Five copper bars must be held on a 3.17 mm motor shaft, insulated from it and from each other, while brushes run on them at 4,500 rpm and wires are hot-staked to their hooks. The bars are 0.61 mm thick, 8.2 mm across as supplied and 8.0 after skimming, with 0.7 mm slits between them; measured backward from the rotor core's rear face, the brushes run from 9.2 to 14.2, the hooks' tangs leave outward at 2.7 to 3.3, and the bars' inward-bent claws end at 16.5. A thrust washer bears at 18.4, and the winding's end rises from 0.65 mm at 3.4 mm radius to 3.5 mm at 7.4 mm radius. The motor is made 100,000 times a year.

Hot-staking would soften most thermoplastics, so the hub is bakelite, a thermoset, moulded round the copper.

The resin holds each bar at both ends. At the rear it closes over the claw. At the front a band up to 10.9 mm across lies over the bars at their tangs. Under the bars' track about 1.9 mm of resin remains down to the bore. Under the tips of the claws, which bend in toward the shaft, it is only about 0.4 mm, still ample insulation for the motor's 12 V.

In the slits the resin is 7.4 to 7.7 mm across, below the 8 mm track, so the brushes touch only copper. Its slight taper also lets the tool draw.

The hub runs from the core's face to the thrust washer, 18.4 mm, and so sets its own position along the shaft. Near the core it narrows to 6 mm, following the slope of the winding's end. The 3.2 mm bore slides on the shaft with 0.03 mm for adhesive.

The model, in FreeCAD:

```python
"""Commutator hub, drawn about z, the shaft's axis. The rotor core's rear face is at z = 20.5 (CORE_Z), and what is measured backward from it lies at smaller z."""

import math
import FreeCAD as App
import Part
from FreeCAD import Vector

SHEET = 0.91  # can and end plate
CUP_Z = -2.5
BUSH_L = 3
REAR_BUSH_Z = CUP_Z + SHEET + BUSH_L
SLIP_BORE = 3.2
POLES = 5
WIRE = 0.315
CORE_Z = 20.5
COIL_BUILD = [(3.4, 0.65), (7.4, 3.5), (9.3, 3.2), (10.3, 0.3)]  # along the tooth, depth of wire on it
COMM_D, COMM_Z, SEGMENT_T, SEGMENT_TRIM, SLIT = 8, 5.1, 0.61, 0.1, 0.7
SKIM = 0.1  # taken off the track once the rotor is wound
CLAW_Z = 4  # each segment's rear end dives under the resin
TANG_W, TANG_BEND, HOOK_R, HOOK_L = 1.8, 0.6, 6.9, 1.2  # its tang is a hook, folded shut over the wire
CREST_R, CREST_H = COIL_BUILD[1]
LEAD_Z = CORE_Z - CREST_H
TANG_Z = LEAD_Z + WIRE / 2 + SEGMENT_T
HUB_D, HUB_TAIL_D, HUB_LEAD, BAND_D, BAND_Z = 7.6, 6, 0.6, 10.9, 14.5  # a band of the hub lies over the segments at their tangs
WASHER_T = 0.5
END_PLAY = 0.4
HUB_Z = REAR_BUSH_Z + END_PLAY / 2 + WASHER_T
AXIS = Vector(0, 0, 1)


def polar(r, degrees):
    return r * math.cos(math.radians(degrees)), r * math.sin(math.radians(degrees))


def turned(points):
    """A solid of revolution about z from (radius, z) corners; a third number rounds the corner."""
    corners = [Vector(p[0], 0, p[1]) for p in points]
    arcs, ends = [], []
    for i, corner in enumerate(corners):
        if len(points[i]) == 3:
            radius = points[i][2]
            back = (corners[i - 1] - corner).normalize()
            ahead = (corners[(i + 1) % len(corners)] - corner).normalize()
            half = back.getAngle(ahead) / 2
            start = corner + back * (radius / math.tan(half))
            end = corner + ahead * (radius / math.tan(half))
            middle = corner + (back + ahead).normalize() * (radius / math.sin(half) - radius)
            arcs.append([Part.Arc(start, middle, end).toShape()])
            ends.append((start, end))
        else:
            arcs.append([])
            ends.append((corner, corner))
    edges = []
    for i, arc in enumerate(arcs):
        edges += arc
        edges.append(Part.LineSegment(ends[i][1], ends[(i + 1) % len(ends)][0]).toShape())
    section = Part.Face(Part.Wire(edges))
    return section.revolve(Vector(0, 0, 0), AXIS, 360)


def segment_form(t):
    """The room inside the segments' outer face as pressed (t = 0) or inside the back of their copper (t = SEGMENT_T)."""
    r, z, knee = COMM_D / 2 + SKIM - t, TANG_Z - SEGMENT_T + t, COMM_Z + t * math.tan(math.pi / 8)
    return turned([(0, knee - r), (r, knee, 1.1 - t), (r, z, TANG_BEND + t), (2 * HOOK_R, z), (2 * HOOK_R, TANG_Z + 3), (0, TANG_Z + 3)])


def make_segment(edge=0):
    """A bar with a claw at the rear and, at the front, a tang still straight, which is folded into the hook after moulding. edge: what the trim die leaves."""
    apex, start, end = (SLIT / 2 - edge) / math.sin(math.pi / POLES), COMM_Z + 0.4 - edge, TANG_Z - SEGMENT_T - TANG_BEND - SEGMENT_TRIM + edge
    reach = HOOK_R + math.pi * (WIRE + SEGMENT_T) / 2 + HOOK_L
    width = TANG_W + 2 * edge

    # half a turn puts the seam of the revolved faces on the side away from the bar
    copper = segment_form(0).cut(segment_form(SEGMENT_T)).rotated(Vector(0, 0, 0), AXIS, 180)

    bar = Part.makeBox(reach + edge, COMM_D, end - start, Vector(0, -COMM_D / 2, start))
    tang = Part.makeBox(reach + edge, width, TANG_Z, Vector(0, -width / 2, CLAW_Z - edge))

    tip = Vector(apex, 0, 0)
    sides = [tip + Vector(*polar(2 * reach, side * 180 / POLES), 0) for side in (-1, 1)]
    wedge = Part.Face(Part.makePolygon([tip, *sides, tip])).extrude(Vector(0, 0, CORE_Z))

    return copper.common(bar.fuse(tang)).common(wedge)


def hub_form(*bore):
    r, band, tail = HUB_D / 2, BAND_D / 2, HUB_TAIL_D / 2
    return turned([(r - 0.1 - HUB_LEAD, HUB_Z), (r - 0.1, HUB_Z + HUB_LEAD), (r + 0.05, BAND_Z), (band - 0.1, BAND_Z), (band, TANG_Z), (band - 0.1, TANG_Z + 0.4), (tail + 0.2, TANG_Z + 1.5), (tail, CORE_Z), *bore])


hub = hub_form((SLIP_BORE / 2, CORE_Z), (SLIP_BORE / 2, HUB_Z))
segment = make_segment(SEGMENT_TRIM)
for i in range(POLES):  # the segments are moulded in
    hub = hub.cut(segment.rotated(Vector(0, 0, 0), AXIS, (180 + 360 * i) / POLES))

result = hub
Part.show(result)
```
